Behind the flat body of a small puppet that lies face up goes a board that carries it. Measured from the point midway between the two servo shafts, four tapped M3 stand-offs, 5.5 mm across flats, meet the board's upper face at 29.5 mm to either side and 27.5 mm up and down, and four stick-on rubber feet, 10 mm across and 3 mm high, go under it at 29.5 and 44 mm. Two servo cases hang 1 mm above the upper face, and the body above is 72 mm wide and 112 mm long, from 60.5 mm up to 51.5 mm down. With the body held, a child may press 2 N on a hand 118 mm from the midline; use is indoors and dry, for 20 puppets a year.

With only 1 mm under the servos, the upper face has to be plain, so all fastening comes from below. I countersink the four M3 holes from the underside to 6.9 mm, which takes the heads flush and keeps the full 3 mm under the board clear.

The load is small. 2 N at 88.5 mm beyond the feet gives 177 N mm, and across a 104 mm long section 3 mm thick that is about 1 MPa. Routed 3 mm MDF is enough; it is cheap and flat, and the use is dry.

The main rectangle is 71 x 104 mm, so its sides hide behind the body and still leave 1 mm outside each foot. A fan-shaped pair of wings with an arched top edge shows on both sides of the body, set 3.5 mm off the middle. The inner corners where the wings meet the rectangle have a 2.1 mm radius, which the cutter can follow.

The part in CadQuery (millimetres):

```python
"""Backing board. The puppet stands on it by four stand-offs; it is drawn from the back."""

import cadquery as cq

PIVOT_X, PIVOT_Y = 29.5, 44  # shoulders and hips from the middle; the servo shafts lie halfway between them
M3_HOLE = 3.2
COUNTERSINK = 6.9
BACKING = 3
BACKING_TOP, BACKING_BOTTOM, BACKING_CROWN = (51, 20), (42, -28.5), 27  # half widths with their y; the top edge is an arc
BACKING_X = -3.5
BACKING_SPINE = (71, 104)  # behind the torso it reaches under shoulders and hips
STAND_OFF_Y = 27.5

(top_x, top_y), (bottom_x, bottom_y) = BACKING_TOP, BACKING_BOTTOM

spine = (
    cq.Workplane("XY")
    .rect(*BACKING_SPINE)
    .extrude(BACKING)
    .edges("|Z")
    .fillet(5)
)

board = (
    cq.Workplane("XY", origin=(-BACKING_X, 0, 0))
    .moveTo(-top_x, top_y)
    .lineTo(-bottom_x, bottom_y)
    .lineTo(bottom_x, bottom_y)
    .lineTo(top_x, top_y)
    .threePointArc((0, BACKING_CROWN), (-top_x, top_y))
    .close()
    .extrude(BACKING)
    .edges("|Z")
    .fillet(1)
    .union(spine)
)

board = (
    board.edges("|Z")
    .filter(
        lambda e: abs(abs(e.Center().x) - BACKING_SPINE[0] / 2) < 0.01
        and abs(e.Center().y) < PIVOT_Y - 5
    )
    .fillet(2.1)
)

board = (
    board.faces(">Z")
    .workplane(origin=(0, 0, BACKING))
    .rarray(2 * PIVOT_X, 2 * STAND_OFF_Y, 2, 2)
    .cskHole(M3_HOLE, COUNTERSINK, 90)
)

result = board
```
